An indoor service robot carries its upper body on a deck above its chassis. This part holds the two apart at one corner.

- Datum: the post's lower end, on its axis.
- Below: a 5 mm chassis plate with a 9 mm hole on the axis.
- Above, at 181.2 mm: a 5 mm deck, with a 4 mm foot plate on top. Both have a 9 mm hole on the axis.
- The post must be removable from both sides with a hexagon key.
- Load, from a visitor leaning on the robot: 420 N pressing or 350 N pulling along the axis, and 20 N across at the top.
- Room: at the lower end, the corner of a sheet-metal foot comes to 10.7 mm from the axis.
- Dry indoor air.
- 400 a year.

The loads are small: 420 N on the 264 mm² left round an M8 thread is 1.6 MPa, and 20 N at the top bends the post with about 5 MPa. So the joints set the size. The 9 mm holes suit M8 screws, and a 20 mm bar leaves 6 mm of wall round the thread while staying inside the 10.7 mm radius.

I make it from 6061 aluminium bar, which needs no coating indoors. Each end has 20 mm of full thread, two and a half diameters, because aluminium threads are softer than the screw.

The length of 181.2 mm matters most, since four posts must carry the deck level. Both ends are therefore faced on the lathe and tapped there, square to the axis. A 0.5 mm chamfer keeps burrs off the seats. Nothing else needs machining.

The model, in build123d:

```python
"""Deck post."""

import functools
import math
from build123d import *

COVER_TOP_Z = 264
COVER_WALL = 2.8
CHASSIS_Z = 70
CHASSIS_T = 5
CHASSIS_TOP = CHASSIS_Z + CHASSIS_T
DECK_T = 5
DECK_TOP = COVER_TOP_Z - COVER_WALL
DECK_Z = DECK_TOP - DECK_T
POST_D = 20


def tan(degrees):
    return math.tan(math.radians(degrees))


def profile(points):
    """The half section of a round piece from (radius, z) points."""
    with BuildSketch(Plane.XZ) as sketch:
        Polygon(*points, align=None)
    return sketch.sketch


DECK_POST = [(0, 0), (POST_D / 2 - 0.5, 0), (POST_D / 2, 0.5), (POST_D / 2, DECK_Z - CHASSIS_TOP - 0.5), (POST_D / 2 - 0.5, DECK_Z - CHASSIS_TOP), (0, DECK_Z - CHASSIS_TOP)]
POST_THREAD_L = 20


def tapped(d, depth):
    """A blind tapped hole as a solid that goes down from z = 0, with its pilot and the drill's point."""
    pitch = {3: 0.5, 4: 0.7, 5: 0.8, 6: 1, 8: 1.25}[d]
    core, floor = round(d - pitch + 0.001, 1) / 2, -depth - 3 * pitch
    with BuildPart() as hole:
        revolve(profile([(0, 0), (d / 2, 0), (d / 2, -depth), (core, -depth), (core, floor), (0, floor - core / tan(59))]), Axis.Z)
    return hole.part


@functools.cache
def make_deck_post():
    with BuildPart() as post:
        revolve(profile(DECK_POST), Axis.Z)
        with Locations(Pos(0, 0, DECK_POST[-1][1]), Rot(180, 0, 0)):
            add(tapped(8, POST_THREAD_L), mode=Mode.SUBTRACT)
    return post.part


result = make_deck_post()
```
